- Job: carries the blow of a breaker's trip plunger up to the trip lever.
- Lower end: held in a blind hole in the steel plunger, 1.98 mm in diameter and 5 mm deep.
- With the breaker on, the lever's underside is 21.3 mm above the floor of that hole. The rod must not touch it until the magnet pulls.
- On the way up it passes a return spring of 2.8 mm inside diameter and a 2.2 mm hole in the fixed steel core.
- The plunger jumps 4.2 mm. The working air gap of the magnet lies round the rod, between plunger and core.
- It must last for the life of the breaker without loosening.
- 400,000 a year.

The rod crosses the magnet's air gap. A steel one would carry flux past it and weaken the pull, so this is brass, which is also stiff enough for the blow.

At 2 mm diameter it has 0.1 mm all round in the core's hole and 0.4 mm inside the spring. In the plunger it has 0.02 mm of interference. Its lower end is knurled as well, because a smooth press fit might creep out under repeated shocks.

The length is 21 mm against 21.3 to the lever. The 0.3 mm left keeps the rod off the latch at rest, and 3.9 mm of the stroke remains for work.

Both ends have a 0.2 mm chamfer: one leads it into the plunger, the other into the core's hole. With no head or step, it is cut from wire and pointed in one blow.

CAD program (CadQuery, mm):

```python
"""Push rod."""

import cadquery as cq

ROD_D = 2
ROD_L = 21


def dowel(d, length):
    return [(0, 0), (0.4 * d, 0), (d / 2, d / 10), (d / 2, length - d / 10), (0.4 * d, length), (0, length)]


result = (
    cq.Workplane("XZ")
    .polyline(dowel(ROD_D, ROD_L))
    .close()
    .revolve(360, (0, 0, 0), (0, 1, 0))
)
```
